Fitters read and set three small number dials on a robot tool. Between settings a clear cover keeps coolant off them.

Datum: the centre of the opening, on the lid's flat front.

- Opening: 39 × 22 mm.
- Foam gasket round it: 44 × 27 mm outside, 2 mm thick, in a recess 1.35 mm deep. The cover must press it flush with the lid all round.
- M3 threads in the lid at (±21.5, ±20), with 5 mm of full thread; screws 8 mm long.
- Room: 28 mm to one side, where a socket's flange begins; 34 mm to the other, but clear of two 7.5 mm screw recesses centred 29.5 mm out and 19.5 mm up and down; 25 mm up and down.
- Digits must be readable through it, and it must survive a knock from a spanner.
- It comes off with a hand tool.
- 5 to 55 °C; 400 a year.

Clear and hard to break means polycarbonate; acrylic is as clear but cracks more easily under a knock. At 400 a year the cover is simply cut from sheet on the mill.

The sheet is 4 mm thick, so the 8 mm screws enter the lid by 4 mm. It has to stay flat between screws 43 and 40 mm apart while it squeezes the foam by a third.

The outline is 51 × 47 mm with 4 mm corners. That covers the gasket, leaves at least 1.3 mm of plastic outside the 3.4 mm screw holes, and stays 2.5 mm short of the socket's flange. The holes lie above and below the gasket, so no screw pierces the seal. The front edge has a 0.5 mm chamfer. Polycarbonate can craze under threadlocker, so the screws go in dry. The amines in many water-based coolants attack it too, so a cover that shows crazing must be replaced: it may no longer survive a knock.

The model, in CadQuery:

```python
"""Window."""

import cadquery as cq

CLEARANCE = {3: 3.4, 4: 4.5, 5: 5.5, 6: 6.6, 8: 9.0}
EDGE = 0.5  # chamfer round the front edge
WINDOW_W = 51
WINDOW_H = 47
WINDOW_T = 4
WINDOW_CORNER = 4
WINDOW_M = 3
WINDOW_PITCH = (43, 40)

result = (
    cq.Workplane("XY")
    .box(WINDOW_W, WINDOW_H, WINDOW_T, centered=(True, True, False))
    .edges("|Z")
    .fillet(WINDOW_CORNER)
    .faces(">Z")
    .chamfer(EDGE)
    .faces(">Z")
    .workplane(origin=(0, 0, WINDOW_T))
    .rarray(*WINDOW_PITCH, 2, 2)
    .hole(CLEARANCE[WINDOW_M])
)
```
